Two bars under a robot's deck hold up its lamp tower. Each takes two M6 screws from above, 56.6 mm apart, and hands their load to two upright 2 mm steel webs. We need 100 bars a year.

Datum: midway between the screws, on the deck's underside; x along the bar, y right, z up. The webs' inner faces are at x = ±52, and you may cut them as you need. They are screwed in place, and one can be drawn off outward. Batteries slide past 2 mm beyond their outer faces.

A hard stop puts 530 N on each screw: both the same way, or one up and one down.

Within |x| = 18, screw heads hang down to z = −5.5, and an inverter's foot, its corners rounded by 3 mm, must lift past on the left, up to y = −1.7. A plug housing stands at y = 13. Cables run below z = −16.7. It's dry inside, and the bars have to come out with hand tools.

The middle of the bar has to duck under the screw heads and give way on the left, just where it bends most. That calls for a solid section, so I mill it from 16 x 16 mm 6061-T6 bar.

The waist is 39 mm long, cut down 6.5 mm and in 5 mm, which leaves 11 x 9.5 mm. With both screws pushing the same way it sees 530 x (53 − 28.3) / (11 x 9.5² / 6) = 79 MPa, against a yield point of 240. The waist's corners are rounded to spread the stress.

At each end a tenon, 16 x 3.5 mm, passes through a slot in the web and carries the load if the joint slips. It is 3 mm long, so it stands 1 mm out and misses the battery. Above it, an M5 thread 12 mm deep lets a low-headed screw pull the web against the shoulder. The tenons lock the bar in, so one web has to be unscrewed and drawn off before the bar comes out.

The M6 threads run right through the full section, clear of the waist.

The part in build123d (millimetres):

```python
"""Tower bearer. Takes two of the tower's screws and hands their load to both webs, edge on. X runs along it and Y to the right; the origin lies between the two threads, under the deck."""

import math
from build123d import *

BOLT_CIRCLE = 80
BRIDGE_Y = 54
BRIDGE_T = 2
BEARER_W, BEARER_H, BEARER_SIDE = 16, 16, 6  # two bars from web to web carry the tower; their threads lie so far from their left side
WAIST_L, WAIST_DROP, WAIST_ROOT, WAIST_IN, WAIST_ROUND = 39, 6.5, 2, 5, 4.5  # cut down under the screw heads, and in from the left for the inverter's foot
TENON_L = 3
TENON_T = 3.5
BEARER_SCREW_DROP, BEARER_THREAD, BEARER_DRILLED = 7.5, 12, 15  # an M5 above each tenon draws the web onto the shoulder
BEARER_SPAN = 2 * (BRIDGE_Y - BRIDGE_T)
PITCH = {3: 0.5, 4: 0.7, 5: 0.8, 6: 1}
CHAMFER = 0.5
DRILL_POINT = 118


def polar(r, angle, aside=0):
    c, s = math.cos(math.radians(angle)), math.sin(math.radians(angle))
    return r * c - aside * s, r * s + aside * c


def cone(d):
    return d / 2 / math.tan(math.radians(DRILL_POINT / 2))


TOWER_HOLES = [polar(BOLT_CIRCLE / 2, angle) for angle in (225, 315, 45, 135)]
BEARER_HOLES = [(y, 0) for _, y in TOWER_HOLES[1:3]]


def half_section(*corners):
    """Radius and height of a turned piece's corners, ready to revolve about Z."""
    with BuildSketch(Plane.XZ) as section:
        with BuildLine():
            Polyline(*corners, close=True)
        make_face()
    return section.sketch


def corners_at(outline, *places):
    return [outline.vertices().sort_by_distance((*place, 0))[0] for place in places]


c, shoulder, left, core = CHAMFER, BEARER_SPAN / 2, -BEARER_SIDE, 5 - PITCH[5]
tapped = half_section((0, 0), (2.5, 0), (2.5, BEARER_THREAD), (core / 2, BEARER_THREAD), (core / 2, BEARER_DRILLED), (0, BEARER_DRILLED + cone(core)))  # M5
with BuildPart() as bearer:
    with BuildSketch() as plan:
        with Locations((0, left)):
            Rectangle(BEARER_SPAN + 2 * TENON_L, BEARER_W, align=(Align.CENTER, Align.MIN))
            Rectangle(WAIST_L, 2 * WAIST_IN, mode=Mode.SUBTRACT)
        fillet(corners_at(plan.sketch_local, *[(s * WAIST_L / 2, left + WAIST_IN) for s in (-1, 1)]), WAIST_ROUND)
    extrude(amount=-BEARER_H)
    with BuildSketch(Plane.XZ):
        RectangleRounded(WAIST_L, 2 * WAIST_DROP, WAIST_ROOT)
        with GridLocations(BEARER_SPAN + TENON_L, 0, 2, 1):
            Rectangle(TENON_L, 2 * (BEARER_H - TENON_T))
    extrude(amount=BEARER_W, both=True, mode=Mode.SUBTRACT)
    chamfer([edge for end in (0, -1) for edge in bearer.faces().sort_by(Axis.X)[end].edges()], c)
    with Locations(*BEARER_HOLES):
        CounterSinkHole(3, 3 + c, None, 90)  # M6
    with Locations(*[Location((s * shoulder, 0, -BEARER_SCREW_DROP), (0, -s * 90, 0)) for s in (-1, 1)]):
        add(revolve(tapped, Axis.Z, mode=Mode.PRIVATE), mode=Mode.SUBTRACT)

result = bearer.part
```
